On the back of a cleaning robot, two metal charging contacts sit in a curved panel, and each needs an insulating piece that carries it and fills the opening around it. The panel is 2.7 mm thick with an outer radius of 164.5 mm, and its opening, reached from behind, is 28.2 x 13.7 mm with 4 mm corners, cut parallel to the robot's centre line and centred 32.8 mm to one side of it. The contact is a flat strip, 18 x 4 x 0.4 mm, its face 0.1 mm inside the panel's crown; a leg at each end reaches 4.5 mm inward from that face and is folded over behind. The dock's sprung contacts press on it at every docking, at 20 V, and 100,000 pieces a year are required.

Polycarbonate insulates, takes repeated knocks from the dock and moulds with a clean visible face, so the piece is injection moulded in black.

The front is 28 x 13.5 mm, 0.1 mm clear of the opening above and below, and follows the 164.5 mm radius so that it lies flush. Behind it a 1.2 mm flange is 30 mm wide. It overlaps the panel's back by about 1 mm at the end nearer the centre line, which sets the depth, but by under 0.2 mm at the other, because the opening is cut at 11.6 degrees to the panel there. The bond must therefore also fill the gap round the sides; its hold against the dock's push is to be tested.

The contact lies in a flat-bottomed recess 4.2 mm wide and 0.5 mm deep at the crown. Its back rests on solid plastic, so the dock's force does not bend the strip. Two slots let the legs through to the rear, where the tabs are folded over the flange; at the rear one slot is 1.3 mm long and the other 2.2 mm. With legs of 4.5 mm the tabs stop 0.1 mm short of the plastic and leave the contact loose, so they must be folded down until the legs reach only 4.4 mm.

Slots exactly as wide as the strip would not take one slightly over 4 mm. They are therefore 4.1 mm wide at the rear, where they are narrowest, and they and the recess widen toward the face with 0.5 degrees of draft on each side. The strip goes in from the wide end, and the mould's steel draws out the same way.

CAD program (CadQuery, mm):

```python
"""Contact surround.

Drawn on the robot's centre line, facing -y, with z up from its mid-height and the origin on the axis of the panel's curve.
It is turned 11.6 degrees about that axis into its opening, with its +x end away from the centre line.
"""

import math
import cadquery as cq

PANEL_R = 164.5
PANEL_BACK = 161.8
PANE_H = 13.5
PANE_CORNER = 4
SURROUND_W = 28
CONTACT_L, CONTACT_W, CONTACT_T = 18, 4, 0.4
SLOT_W, DRAFT = CONTACT_W + 0.1, 0.5  # the slots at their narrowest; degrees on each side


def curved(w, h, r0, r1):
    """The part of a ring that lies behind a rounded rectangle; it faces -y."""
    ring = cq.Workplane("XY").circle(r1).circle(r0).extrude(20, both=True)
    prism = cq.Workplane("XZ", origin=(0, -60, 0)).rect(w, h).extrude(115).edges("|Y").fillet(PANE_CORNER)
    return ring.intersect(prism)


def panel_pane(w):
    """A curved pane, flush with the panel, with a flange behind it; it faces -y."""
    pane = curved(w, PANE_H, PANEL_BACK, PANEL_R)
    flange = curved(w + 2, PANE_H + 0.2, PANEL_BACK - 1.2, PANEL_BACK)
    return pane.union(flange)


end, seat = CONTACT_L / 2, PANEL_R - CONTACT_T - 0.1
mouth, foot = 170, 160  # before the face and just behind the flange; the slots have their nominal size at the foot
grow = (mouth - foot) * math.tan(math.radians(DRAFT))
half = SLOT_W / 2 + grow


def slot(x0, x1, depth_to):
    """A drafted slot from x0 to x1, narrowing from the mouth inward."""
    return (
        cq.Workplane("ZX", origin=((x0 + x1) / 2, -mouth, 0))
        .rect(2 * half, x1 - x0 + 2 * grow)
        .extrude(mouth - depth_to, taper=DRAFT)
    )


surround = panel_pane(SURROUND_W).cut(slot(-end - 1.2, end + 1.2, seat))
for x0, x1 in ((-end - 0.3, -end + 1), (end - 1, end + 1.2)):
    surround = surround.cut(slot(x0, x1, foot))

result = surround
```
